- Horizontal rail that carries the aluminium cladding of a boiler's front wall, clear of the hot tubes.
- Datum: the wall's left corner. The wall is 10,400 mm long and has 64 upright tubes, 152 mm apart, from 412 to 9,988 mm. Their crowns lie 181 mm behind the cladding's back and run at about 262 °C.
- Cladding courses are up to 1,200 mm high. They lap by 50 mm, centred on the rail, and take their first 6.3 mm tapping screws at 520, 5,110 and 9,700 mm.
- Wind pulls on the cladding with up to 1.5 kPa.
- Cladding within reach may be at most 60 °C.
- At the top rail, lifting lugs pass 40 mm above the lap's middle.
- Seven rails per boiler: 84 a year.

The rail is a hollow section, 50 mm high, 40 mm deep and 2 mm thick, on seven steel angles that bridge the other 141 mm to the tubes. It is sawn from mild steel section and bolted to the angles.

The outer face is as high as the lap, and backs it all but for the rounded corners. It has three 5 mm pilot holes for the first tapping screws. About ten times as many hold the cladding against the wind, and their holes are drilled as it is hung.

The angles stand on every tenth tube from the second on, 1,520 mm apart. Wind then gives 1.8 kN/m × 1.52² / 8 = 0.52 kN·m. Over a section modulus of 4,390 mm³ that is 118 MPa. An open channel of the same size would twist, as the wind pulls 46 mm beside its shear centre: 1.8 × 0.76 × 46 = 63 N·m, or some 350 MPa of shear.

A channel 181 mm deep, welded straight to the tubes, would need no angles, but it fails in two ways. Even with a 2 mm wall, 50 × 0.002 × 200 / 0.18 = 110 W passes per metre. The 1 mm cladding sheds only about 2.7 W per metre of lap for each kelvin, so 110 W heats the lap by some 40 K over the 35 °C around it. That makes about 75 °C, 15 K too hot, and the lowest rail is within reach. Between the outermost welds the tubes also grow 0.000012 × 200 × 9,120 = 22 mm more than the cool outer flange. That is 0.24%, twice what mild steel bears before it yields, so the channel can buckle or tear its welds.

Each angle, 30 × 30 × 3 mm, leads out only 50 × 0.000174 × 200 / 0.14 = 12 W. Rail and cladding spread that over at least 0.2 m of lap, which grows 12 / (0.2 × 2.7) = 22 K warmer there. That makes about 57 °C.

An M8 bolt passes through the rail and each angle, 26 mm behind the cladding, where the 19 mm screws don't reach it. The middle bolt has a round hole. The others sit loose, under all-metal lock nuts, in slots 40 mm long. While the rail is still at 20 °C, the outermost tubes move 0.000012 × 242 × 4,560 = 13 mm either way, and the slots allow 16 mm.

Two things are asked of the neighbours' designers. The tube wall gets the angles, welded on, 176 mm long and with a 9 mm hole 155 mm from the tube's crown. They lie on the rail and under it by turns, the first one on it, so that their pulls don't tip it; their free legs point away from it. The second and the sixth, next to the lifting lugs, thus lie under it. The insulation gets a strip of mineral wool behind each rail, 50 mm high and 141 mm deep, or the tubes' radiation would heat the lap.

At 9,700 mm long, starting 350 mm from the corner, it reaches past the outermost tube at both ends.

The model, in OpenSCAD:

```openscad
// Front girt. Z = 0 is its left end, 350 mm from the wall's left corner; X points up and Y outward.

$fn = 96;

LENGTH = 10400;
GIRT_DEPTH = 40;  // angles bridge the other 141 to the tubes' crowns
GIRT_FACE = 50;
GIRT_T = 2;
GIRT_END = 350;
SCREW_PILOT = 5;
FRONT_SCREWS = [520, 5110, 9700];  // along the front wall
FRONT_ANGLES = [for (k = [0:6]) 564 + k * 1520];  // on every tenth tube from the second on
BOLT_HOLE = 9;  // for M8
BOLT_SLOT = 40;  // lets the tubes grow
BOLT_DEPTH = 26;  // clear of the screws' tips
eps = 0.01;

// A hollow section along Z whose outer face, at y = 0, takes the screws. Its rounded corners are drawn square.
// The middle bolt has a round hole, the others have slots.
module hollow_rail(depth, length, screws, bolts, wall = GIRT_T, hole = SCREW_PILOT) {
    half = GIRT_FACE / 2;
    middle = bolts[floor(len(bolts) / 2)];
    difference() {
        linear_extrude(length)
            difference() {
                translate([-half, -depth])
                    square([GIRT_FACE, depth]);
                translate([wall - half, wall - depth])
                    square([GIRT_FACE - 2 * wall, depth - 2 * wall]);
            }
        for (z = screws)
            translate([0, 0, z])
                rotate([90, 0, 0])
                    cylinder(h = 4 * wall, d = hole, center = true);
        for (z = bolts) {
            play = z == middle ? 0 : (BOLT_SLOT - BOLT_HOLE) / 2;
            hull()
                for (side = [-1, 1])
                    translate([0, -BOLT_DEPTH, z + side * play])
                        rotate([0, 90, 0])
                            cylinder(h = GIRT_FACE + 2 * eps, d = BOLT_HOLE, center = true);
        }
    }
}

hollow_rail(GIRT_DEPTH, LENGTH - 2 * GIRT_END, [for (along = FRONT_SCREWS) along - GIRT_END],
            [for (along = FRONT_ANGLES) along - GIRT_END]);
```
